Each wheel of a patrol robot stands out beyond the body's side skin, and a flare must cover it. Design the band that bridges the skin and the flare's flat outer face, over the tyre; both neighbours will be cut to follow your line. Measured from the robot's middle, the skin's outer surface is at 336 mm, the back of the outer face at 365 mm and the tyre's sidewall at 360 mm. The tyre is 340 mm in diameter with its axle 170 mm above the ground. It can rise 31 mm, and the front ones also steer. The skin is flat up to a crease 384 mm above the ground. On the side of each wheel toward the robot's nearer end, the skin below 272 mm is a removable nose or tail cover, which ends 147 mm above the ground; on the wheel's other side the skin reaches down to 110 mm. The shop has a press brake but no forming tools, and 400 are needed a year, painted to match the body.

With only a press brake, the arch becomes five flats with four bends instead of a curve. I fold it from one strip of 2 mm 5052, the alloy of a skin that it is TIG welded to.

The top flat's inner face lies 373 mm above the ground. A tyre raised by 31 mm reaches 371, so about 2 mm remains, and the outside at 375 still ends below the skin's crease. The upright flats stand 190 mm before and behind the axle, 20 mm clear of the tyre straight ahead. Two slopes, with bends of about 47° and 43°, join them to the top.

The gap between skin and outer face is 29 mm. The strip is 28.8 mm wide, which leaves a gap of 0.1 mm at each edge. It gets a fillet weld along the side skin and a corner weld along the outer face, but none to the removable cover. The foot toward the robot's nearer end stops 160 mm above the ground, the other 130, so both end above the skin's lower edge. The band is the same from both edges, so one part turned round fits all four wheels.

The model, in build123d:

```python
"""Flare band. x runs from the wheel's centre toward the robot's nearer end, y up from the ground,
and z across the robot from the band's mid-width, which lies 350.5 mm from the robot's middle."""

import math
from build123d import *

def whole(half):
    """An outline from its half at +x."""
    return [*half, *[(-p[0], *p[1:]) for p in reversed(half)]]


SHEET, SEAM = 2, 0.1  # skin thickness; how far a free edge stands back from a seam
TYRE_D = 340
AXLE_Z = TYRE_D / 2
SKIRT_X = 334
FLARE_X = 365
FLARE_HALF = 190
FLARE_TOP = 373
FLARE_TOP_HALF = 82
FLARE_KNEE = 272
FLARE_FOOT = (160, 130)


def normal_of(corners):
    corners = [Vector(p) for p in corners]
    return sum((a.cross(b) for a, b in zip(corners, corners[1:] + corners[:1])), Vector()).normalized()


def inset(corners, backs):
    """A flat outline with each edge moved inward by its own amount."""
    corners, up = [Vector(p) for p in corners], normal_of(corners)
    ways = [(b - a).normalized() for a, b in zip(corners, corners[1:] + corners[:1])]
    return [p + (ways[k] * backs[k - 1] - ways[k - 1] * backs[k]) / up.dot(ways[k - 1].cross(ways[k])) for k, p in enumerate(corners)]


def shared_edge(first, second):
    for i, (a, b) in enumerate(zip(first, first[1:] + first[:1])):
        way = (b - a).normalized()
        for j, (c, d) in enumerate(zip(second, second[1:] + second[:1])):
            if max((p - a).cross(way).length for p in (c, d)) < 0.001 and 0 < ((c + d) / 2 - a).dot(way) < (b - a).length:
                return i, j


def folded(facets, inside, thick=SHEET, relief=0):
    """A sheet whose inner face lies on the facets. Each is bent off the first one before it that shares an edge, at a radius of one thickness.
    Free edges stand back by SEAM, which leaves a gap for the welds; bends stop short of their ends by relief."""
    facets = [[Vector(p) for p in f] for f in facets]
    facets = [f if normal_of(f).dot(f[0] - Vector(inside)) > 0 else f[::-1] for f in facets]
    normals, backs, bends = [normal_of(f) for f in facets], [[SEAM] * len(f) for f in facets], []
    for k, child in enumerate(facets):
        for n, (base, (i, j)) in enumerate((m, shared_edge(f, child)) for m, f in enumerate(facets[:k]) if shared_edge(f, child)):
            way = (facets[base][(i + 1) % len(facets[base])] - facets[base][i]).normalized()
            angle = math.copysign(normals[base].get_angle(normals[k]), normals[base].cross(normals[k]).dot(way))
            radius, slant = thick if angle > 0 else -2 * thick, math.tan(math.radians(angle / 2))
            backs[base][i] = backs[k][j] = SEAM + max(0, -thick * slant) if n else radius * slant
            bends += [] if n else [(base, i, k, j, way, angle, radius)]
    flats = [inset(f, b) for f, b in zip(facets, backs)]
    with BuildPart() as sheet:
        for flat, normal in zip(flats, normals):
            extrude(Face(Wire.make_polygon(flat)), amount=thick, dir=normal)
        for base, i, k, j, way, angle, radius in bends:
            start, normal = flats[base][i], normals[base]
            ends = sorted((p - start).dot(way) for p in (start, flats[base][(i + 1) % len(flats[base])], flats[k][j], flats[k][(j + 1) % len(flats[k])]))
            a, b = start + way * (ends[1] + relief), start + way * (ends[2] - relief)
            revolve(Face(Wire.make_polygon([a, b, b + normal * thick, a + normal * thick])), Axis(start - normal * radius, way if angle > 0 else -way), abs(angle))
    return sheet.part


def flare_line(grow=0):
    """The flare's outline about the wheel's upright centre line, from the foot toward the robot's nearer end to the other one."""
    line = [(FLARE_HALF, FLARE_FOOT[0]), *whole([(FLARE_HALF, FLARE_KNEE), (FLARE_TOP_HALF, FLARE_TOP)]), (-FLARE_HALF, FLARE_FOOT[1])]
    return [(p.X, p.Y) for p in inset(line, [-grow] * 5 + [0])]


FLARE_W = FLARE_X - SKIRT_X - SHEET

line = flare_line()
facets = [[(*a, -FLARE_W / 2), (*b, -FLARE_W / 2), (*b, FLARE_W / 2), (*a, FLARE_W / 2)] for a, b in zip(line, line[1:])]
with BuildPart() as band:
    add(folded(facets, (0, AXLE_Z, 0)))

result = band.part
```
